Between a numb left thigh and the metal band of its brace there must be a soft layer. The band is 125 mm wide inside, its inner front face lies 58 mm ahead of the uprights' middle line, and it is bent round the thigh with 39 mm corners. The uprights are 26 mm wide, end 206 mm above the knee axis inside and 264 mm outside, and have padding of their own up to there. Above the knee axis, the band's lower edge arches to 240 mm in front, and its top runs from about 298 mm outside down to 210 mm inside. Two button heads, 9.5 mm across and 2.75 mm high, stand on the inner face at 255 and 279 mm, 6 mm outward of the middle. One rivet's tail, 8 mm across and 1 mm high, stands there at 280 mm, 27 mm ahead of the outer upright's middle line. Two sunk M4 screws, 18 mm ahead of the inner upright's middle line at 156 and 190 mm, must stay within reach of a 2.5 mm key. Twenty a year.

A cut edge of metal does more harm to numb skin than its flat face, so the liner reaches about 2 mm past the band's upper and lower edges over most of its length.

It is 4 mm foam sheet, cut flat, warmed over a form of the leg and glued in. At that thickness the 2.75 mm button heads lie below the surface, in 10 mm holes. The rivet's tail has no hole: the foam gives over it and keeps nearly 3 mm.

Over the two sunk screws I cut only 4 mm holes. The key passes through, so the orthotist can tighten a strap post without peeling the foam, while the rim of each screw stays covered.

Below the tops of the uprights the liner stops at their edges, where their own padding takes over. That is 87 mm round from the middle of the front on each side, along the middle of the foam; the program's 100 mm is the same place measured round the plastic shell outside the band. Running it on over the bars would double the foam and narrow the room for the thigh.

The band rises above the tops of the uprights, where there is no other padding. A liner that stopped at the same line up there would leave bare metal beside numb skin: on the outer side a patch 22 mm wide and up to 28 mm high with its cut edge, on the inner side a sliver up to 5 mm high. So the foam runs on above the tops, by 24 mm on the outer side and 19 mm on the inner, and about 2 mm past the band's upper edge. It clears each upright's top by 0.2 mm and follows the 8 mm radius of its front corner.

The liner's lower corners beside the uprights are sharp. A 5 mm radius at the outer one would bare the band's edge over 7 mm across and 15 mm up.

The part in CadQuery (millimetres):

```python
"""Left shell liner."""

import math
import cadquery as cq

THIGH_X, THIGH_HALF = 96, 60
BAR_T = 5
LINER_T = 4
SCREW_RELIEF = 10
KEY_HOLE = 4
SHELL_T, SHELL_FRONT, SHELL_R = 4, 66, 45
ANCHOR_BAND_T = 4
SHELL_OUTLINE = [(-124, 145, 8), (-88, 145, 30), (-28, 230, 40), (10, 238, 60), (73, 231, 20), (101, 192, 20), (102, 145, 8), (124, 145, 8),
                 (124, 272, 15), (96, 299, 25), (-36, 301, 35), (-82, 218, 30), (-124, 206, 10)]
SHELL_LINER_HALF = 100
SHELL_LINER_STEP = {"inner": 206.2, "outer": 264.2}  # just above the uprights' tops, whose corners have a radius of 8
SHELL_LINER_OUTLINE = [(-SHELL_LINER_HALF, 145, 0), (-88, 145, 10), *SHELL_OUTLINE[2:5], (SHELL_LINER_HALF, 195, 0), (SHELL_LINER_HALF, SHELL_LINER_STEP["outer"], 8), (124, SHELL_LINER_STEP["outer"], 0),
                       *SHELL_OUTLINE[-5:-2], (-82, 218, 20), (-119, 207.5, 0), (-119, SHELL_LINER_STEP["inner"], 0), (-SHELL_LINER_HALF, SHELL_LINER_STEP["inner"], 8)]
THIGH_STRAPS = {"upper": (-28, 280, 190), "lower": (0, 156, 156)}  # v and w of the outer rivet, w of the inner screw
POST_V = -18
MUSCLE_X = 102
ANCHOR_SCREW = {"upper": 12, "lower": 7}
UPPER_ANCHOR_W = 267

SHELL_HALF = THIGH_HALF + BAR_T / 2 + ANCHOR_BAND_T + SHELL_T / 2
BEND_X, BEND_V = SHELL_HALF - SHELL_R, SHELL_R - (SHELL_FRONT - SHELL_T / 2)  # centre of the outer bend
LINER_R = SHELL_R - (SHELL_T + LINER_T) / 2 - ANCHOR_BAND_T
SHELL_BEND, LINER_BEND = SHELL_R * math.pi / 2, LINER_R * math.pi / 2  # lengths round a bend

SHELL_SIDE = BEND_X + SHELL_BEND - BEND_V  # length round from the front's middle to an upright
STRAP_HOLES = [(-SHELL_SIDE - POST_V, strap[2]) for strap in THIGH_STRAPS.values()]
ANCHOR_HOLES = [(MUSCLE_X - THIGH_X, UPPER_ANCHOR_W + way * ANCHOR_SCREW["upper"]) for way in (-1, 1)]


def rounded(corners):
    """A face inside corners (x, y, radius)."""
    face = cq.Face.makeFromWires(cq.Wire.makePolygon([cq.Vector(x, y, 0) for x, y, _ in corners], close=True))
    for x, y, radius in corners:
        if radius:
            corner = min(face.Vertices(), key=lambda v: math.hypot(v.X - x, v.Y - y))
            face = face.fillet2D(radius, [corner])
    return face


def to_layer(s):
    """Where a length round the shell from the front's middle falls on the liner."""
    past = abs(s) - BEND_X
    if past > SHELL_BEND:
        past += LINER_BEND - SHELL_BEND
    elif past > 0:
        past *= LINER_R / SHELL_R
    return math.copysign(BEND_X + past, s)


def spot(s):
    """The sheet's plane at s from the front's middle: x along the course, y along the bends."""
    side = math.copysign(1, s)
    past = max(abs(s) - BEND_X, 0)
    turn = min(past, LINER_BEND) / LINER_R
    x = side * (min(abs(s), BEND_X) + LINER_R * math.sin(turn))
    y = BEND_V - LINER_R * math.cos(turn) + max(past - LINER_BEND, 0)
    heading = side * turn
    return cq.Plane(
        origin=(x, y, 0),
        xDir=(math.cos(heading), math.sin(heading), 0),
        normal=(math.sin(heading), -math.cos(heading), 0),
    )


def section(outline, s):
    """The outline's section at s, a little thicker than the sheet."""
    cut = outline.intersect(cq.Edge.makeLine(cq.Vector(s, 0, 0), cq.Vector(s, 400, 0)))
    heights = [v.Y for v in cut.Vertices()]
    low, high, t = min(heights), max(heights), LINER_T / 2 + 0.5
    plane = spot(s)
    corners = [(0, low, -t), (0, high, -t), (0, high, t), (0, low, t)]
    return cq.Wire.makePolygon([plane.toWorldCoords(c) for c in corners], close=True)


# covers the anchor band and its edges from one upright to the other, and on above their tops
outline = rounded([(to_layer(s), w, r) for s, w, r in SHELL_LINER_OUTLINE])
sheet = cq.Workplane(
    obj=cq.Solid.extrudeLinear(outline.moved(cq.Location((0, 0, -LINER_T / 2))), cq.Vector(0, 0, LINER_T))
)
parts = []

# the straights: inner side, front, outer side
bend_end = BEND_X + LINER_BEND
for low, high, at in [(-200, -bend_end, -bend_end), (-BEND_X, BEND_X, 0), (bend_end, 200, bend_end)]:
    window = cq.Workplane("XY", origin=(low, 100, -LINER_T)).box(high - low, 250, 2 * LINER_T, centered=False)
    place = spot(at).location * cq.Location((-at, 0, 0))
    parts += [solid.moved(place) for solid in sheet.intersect(window).solids().vals()]

# the bends
count = round(LINER_BEND / 3)
for side, start in [(-1, -bend_end), (1, BEND_X)]:
    wall = (
        cq.Workplane("XZ", origin=(side * BEND_X, BEND_V, 0))
        .center(0, 0)
        .moveTo(side * LINER_R, 220)
        .rect(LINER_T, 200)
        .revolve(90, (0, 0, 0), (0, -side, 0))
    )
    rows = [section(outline, start + LINER_BEND * k / count) for k in range(count + 1)]
    parts += wall.intersect(cq.Workplane(obj=cq.Solid.makeLoft(rows))).solids().vals()

liner = cq.Workplane(obj=parts[0].fuse(*parts[1:], tol=1e-4).clean())

holes = [(s, w, SCREW_RELIEF) for s, w in ANCHOR_HOLES] + [(s, w, KEY_HOLE) for s, w in STRAP_HOLES]
for s, w, d in holes:
    liner = liner.cut(
        cq.Workplane(spot(to_layer(s))).center(0, w).circle(d / 2).extrude(LINER_T, both=True)
    )

result = liner
```
